Design the door that closes the battery bay in the underside of a small floor robot. The battery rests on a tray of its own, so the door carries only itself.

Datum: the bay's centre, with z from the floor.

- The recess is 1.8 deep, from z = 10 up to 11.8. It measures 23.5 in x and 75.1 in y, and its -x side bows out smoothly to x = -24.05 at the middle.
- Beside the bow the case has a nail scoop, 22 long, that reaches 1.75 beyond the recess.
- Slots 6.6 long in y pass through the case at x = 9.2 to 11.4 (y = -8 and 23) and at x = -21.1 to -18.9 (y = 0). On the outer side of each, a rib ends at z = 23.
- The tray's underside is at z = 14. Beside the slots the tray keeps within x = -6 to 6. The battery on it is 18.6 in diameter and lies along y, with its axis at x = 0 and z = 27.
- The door lies flush, opens with a fingernail and closes by a push, without loose parts.
- 100,000 a year.

Flush closing in a 1.8 mm recess makes this a 1.8 mm plate with the recess's outline, 0.25 mm smaller all round. Its ends are cut back a further 0.15 mm, where the mould's gate leaves a scar. It is moulded in ABS, so plate and springs are one piece.

Three hooks, two on the straight side and one in the bow, reach over the ribs at z = 23. Their barbs stand out 0.8 mm and have 45 degree ramps on the holding side, so a pull on the door bends them free. Square barbs would need a tool. Each arm is 1.4 mm thick at its root and bends 0.7 mm over 11.8 mm: 1.5 × 1.4 × 0.7 / 11.8² = 1.1 % strain.

Along the scoop, the door's inner edge is cut away 2 mm wide and half its thickness deep. A nail hooks behind the 0.9 mm lip that remains.

CAD program (FreeCAD, mm):

```python
"""Battery door."""

import math
import FreeCAD as App
import Part
from FreeCAD import Vector

RIB_DRAFT = 0.6
HOOK_W, HOOK_ROOT, HOOK_TIP, BARB, HOOK_LEAD, HOOK_GAP = 6, 1.3, 1, 0.8, 3, 0.1
HOOK_RAMP = BARB - 2 * HOOK_GAP  # how far a releasing barb's 45 degree ramp reaches past its catch
BASE_Z = 10
DOOR_W = 23
DOOR_L = 74.6
DOOR_BULGE = 12.3
SCOOP_L = 22
SCOOP_W = 2
DOOR_T = 1.8
DOOR_CATCH_Z = 23
DOOR_GATE_ROOM = 0.15  # the seam is this much wider at the door's ends, for the gate's scar
DOOR_HOOKS = [
    App.Placement(Vector(DOOR_W / 2 - 0.2, -8, 0), App.Rotation()),
    App.Placement(Vector(DOOR_W / 2 - 0.2, 23, 0), App.Rotation()),
    App.Placement(Vector(-21, 0, 0), App.Rotation(Vector(0, 0, 1), 180)),
]


def section(points):
    return Part.Face(Part.makePolygon(points + points[:1]))


def snap_hook(root, catch, lets_go=False, width=HOOK_W, barb=BARB):
    """A spring arm from height root, whose barb points to +x and catches at height catch: square, or with a ramp that lets go."""
    way = math.copysign(1, catch - root)
    crest = catch + way * HOOK_RAMP * lets_go
    foot, tip = crest - way * barb * lets_go, crest + way * HOOK_LEAD
    profile = [(-HOOK_ROOT - 0.1, root), (0, root)]
    if lets_go:
        profile.append((0, foot))
    else:
        profile.append((0, crest))
    profile += [(barb, crest), (barb, crest + way * 0.5), (-0.2, tip), (-HOOK_TIP, tip)]
    arm = section([Vector(x, -width, z) for x, z in profile]).extrude(Vector(0, 2 * width, 0))

    y0 = width / 2
    y1 = y0 - abs(tip - root) * math.tan(math.radians(RIB_DRAFT))
    flanks = section([Vector(-5, -y0, root), Vector(-5, y0, root), Vector(-5, y1, tip), Vector(-5, -y1, tip)])
    return arm.common(flanks.extrude(Vector(10, 0, 0)))


def door_outline():
    x, y = DOOR_W / 2, DOOR_L / 2
    flank = (-x - DOOR_BULGE / 2, 0.46 * y)
    # the outer arcs leave the door's corners along y
    half = math.atan2(DOOR_BULGE / 2, y - flank[1])
    radius = DOOR_BULGE / 2 / (1 - math.cos(2 * half))
    mid = (-x - radius * (1 - math.cos(half)), y - radius * math.sin(half))
    straight = Part.makePolygon([Vector(-x, y, 0), Vector(x, y, 0), Vector(x, -y, 0), Vector(-x, -y, 0)])
    lower = Part.Arc(Vector(-x, -y, 0), Vector(mid[0], -mid[1], 0), Vector(flank[0], -flank[1], 0))
    bulge = Part.Arc(Vector(flank[0], -flank[1], 0), Vector(-x - DOOR_BULGE, 0, 0), Vector(flank[0], flank[1], 0))
    upper = Part.Arc(Vector(flank[0], flank[1], 0), Vector(mid[0], mid[1], 0), Vector(-x, y, 0))
    return Part.Face(Part.Wire(straight.Edges + [lower.toShape(), bulge.toShape(), upper.toShape()]))


def scoop_strip(z, height):
    """Where a nail gets under the door's bulge."""
    return Part.makeBox(DOOR_W, SCOOP_L, height, Vector(-1.5 * DOOR_W, -SCOOP_L / 2, z))


top = BASE_Z + DOOR_T
plate = door_outline().translated(Vector(0, 0, BASE_Z)).extrude(Vector(0, 0, DOOR_T))
length = DOOR_L - 2 * DOOR_GATE_ROOM
door = plate.common(Part.makeBox(3 * DOOR_W, length, DOOR_T, Vector(-1.5 * DOOR_W, -length / 2, BASE_Z)))

scoop = scoop_strip(top - DOOR_T / 2, DOOR_T / 2).cut(plate.translated(Vector(SCOOP_W, 0, 0)))
door = door.cut(scoop)  # undercut for a nail

hook = snap_hook(top, DOOR_CATCH_Z, lets_go=True)
door = door.multiFuse([hook.transformed(place.toMatrix()) for place in DOOR_HOOKS])

result = door.removeSplitter()
Part.show(result)
```
